A weather station and two aerials ride on an 18 mm thick top plate, 2 kg in all, whose upper face must stand 400 mm above a boat's aft cover, on a support at each end. In side view, with X from the transom, the plate runs from X 137 to X 276 and has M4 threads in its end at X 147, 175, 238 and 266, halfway up its thickness; the cover has holes for M6 screws from below at X 122 and X 331, 6 mm outboard of the plate's ends. Rolling throws the top sideways with about 30 N, shared by both supports, a camera forward of them needs to see past, and salt spray reaches everything; 24 supports are made each year.

A solid plate would block the camera and catch wind, so each support is an open frame milled from 12 mm 6061 plate and anodised. Its outer bars are 14 mm wide, and two chevrons of 13 mm brace the legs between foot and top.

Sideways, each support takes 15 N at 400 mm, or 6 N m. Even without help from the top plate, two legs of 14 × 12 mm, with about 300 mm³ each after their edges are rounded, see only 6,000 / (2 × 300) = 10 MPa. The section is set by handling and by its threads rather than by strength.

The foot screws enter M6 threads 13 mm deep, directly under the legs, where there is metal above the drill's point. Across the top, an 18 mm band matches the plate's thickness and has four clearance holes.

Edges above the foot are rounded to 3 mm for hands and cables; the foot stays square to sit flat.

The model, in FreeCAD:

```python
"""Arch side: one support, drawn in side view. X runs from the transom, Y up from the cover, and Z across the boat from the middle of the thickness."""

import math
import FreeCAD as App
import Part
from FreeCAD import Vector

ARCH_H = 400
ARCH_T = 12
ARCH_BAR = 14
ARCH_TOP_T = 18
ARCH_EDGE_R = 3
ARCH_OUTLINE = [(112, 0, 0), (340, 0, 0), (336, 102, 150), (276, ARCH_H, 8), (137, ARCH_H, 8)]
CHEVRONS = [[(118, 130), (213, 190), (330, 112)], [(128, 262), (220, 314), (300, 262)]]
ARCH_FEET, ARCH_TOP_SCREWS = (122, 331), (147, 175, 238, 266)
PAN_X = 740


def tan(degrees):
    return math.tan(math.radians(degrees))


COARSE = {3: 0.5, 4: 0.7, 5: 0.8, 6: 1}
CLEARANCE = {3: 3.4, 4: 4.5, 5: 5.5, 6: 6.6, 8: 9}


def shape(points, thickness):
    """A plate about z = 0 from a polygon of (x, y) or (x, y, corner radius)."""
    corners = []
    for point, before, after in zip(points, [points[-1], *points], [*points[1:], points[0]]):
        p = Vector(point[0], point[1], -thickness / 2)
        r = point[2] if len(point) > 2 else 0
        if not r:
            corners.append([p])
            continue
        a = Vector(before[0] - point[0], before[1] - point[1], 0).normalize()
        b = Vector(after[0] - point[0], after[1] - point[1], 0).normalize()
        half = a.getAngle(b) / 2
        reach = r / math.tan(half)
        middle = (a + b).normalize() * (r / math.sin(half) - r)
        corners.append([p + a * reach, p + middle, p + b * reach])
    edges = []
    for corner, following in zip(corners, [*corners[1:], corners[0]]):
        if len(corner) == 3:
            edges.append(Part.Arc(*corner).toShape())
        edges.append(Part.LineSegment(corner[-1], following[0]).toShape())
    return Part.Face(Part.Wire(edges)).extrude(Vector(0, 0, thickness))


def band(points, width, thickness):
    """A strip of that width along a chevron's three points, rounded over its peak."""
    a, b, c = [Vector(x, y, 0) for x, y in points]
    rise, fall = (b - a).normalize(), (c - b).normalize()
    m = Vector(-rise.y, rise.x, 0)
    n = Vector(-fall.y, fall.x, 0)
    peak = (m + n) * (width / 2 / (1 + m.dot(n)))
    m, n = m * (width / 2), n * (width / 2)
    outline = [(p.x, p.y) for p in (a + m, b + peak, c + n, c - n, b - peak, a - m)]
    outline[1] = (*outline[1], width / 2)
    return shape(outline, thickness)


def softened(solid, radius):
    """A window with every sharp upright corner rounded."""
    def sharp(edge):
        v = edge.Vertexes[0].Point
        ways = [e.tangentAt(k) for e in solid.Edges for k in e.ParameterRange
                if (e.valueAt(k) - v).Length < 1e-4 and abs(e.tangentAt(k).z) < 0.5]
        return abs(ways[0].dot(ways[1])) < 0.9999
    return solid.makeFillet(radius, [e for e in solid.Edges if e.BoundBox.ZLength > 1 and sharp(e)])


def plain(at, m, depth):
    """Clearance holes for screws of size m."""
    return [Part.makeCylinder(CLEARANCE[m] / 2, depth + 2, Vector(x, y, -depth / 2 - 1)) for x, y in at]


def tapped(at, m, depth):
    """Blind threaded holes up from the feet, which end in the drill's point."""
    pitch = COARSE[m]
    r = round(m - pitch, 1) / 2
    bottom = depth + 2 * pitch
    y_dir = Vector(0, 1, 0)
    cutters = []
    for x in at:
        thread = Part.makeCylinder(m / 2, depth + 1, Vector(x, -1, 0), y_dir)
        core = Part.makeCylinder(r, bottom, Vector(x, 0, 0), y_dir)
        point = Part.makeCone(r, 0, r / tan(59), Vector(x, bottom, 0), y_dir)
        cutters.append(thread.fuse(core).fuse(point))
    return cutters


def drawn_in(points, by):
    """A clockwise polygon's corners, moved inward."""
    ways = [Vector(b[0] - a[0], b[1] - a[1], 0).normalize() for a, b in zip(points, [*points[1:], points[0]])]
    moves = [Vector(a.y + b.y, -a.x - b.x, 0) * (by / (1 + a.dot(b))) for a, b in zip([ways[-1], *ways], ways)]
    return [(p[0] + m.x, p[1] + m.y) for p, m in zip(points, moves)]


ARCH_SIDE_HOLES = [*plain([(x, ARCH_H - ARCH_TOP_T / 2) for x in ARCH_TOP_SCREWS], 4, ARCH_T),
                   *tapped(ARCH_FEET, 6, 13)]


def arch_windows():
    inner = drawn_in(ARCH_OUTLINE[::-1], ARCH_BAR)
    window = shape([(*p, 136 * (k == 2)) for k, p in enumerate(inner)], 2 * ARCH_T)
    window = window.cut(Part.makeBox(PAN_X, 2 * ARCH_TOP_T, 4 * ARCH_T, Vector(0, ARCH_H - ARCH_TOP_T, -2 * ARCH_T)))
    for chevron in CHEVRONS:
        window = window.cut(band(chevron, ARCH_BAR - 1, 4 * ARCH_T))
    return [softened(solid, 5) for solid in window.Solids]


part = shape(ARCH_OUTLINE, ARCH_T)
for window in arch_windows():
    part = part.cut(window)
part = part.makeFillet(ARCH_EDGE_R, [e for e in part.Edges
                                     if abs(e.CenterOfMass.z) > ARCH_T / 2 - 0.01 and e.CenterOfMass.y > 0.1])
for hole in ARCH_SIDE_HOLES:
    part = part.cut(hole)

result = part
Part.show(result)
```
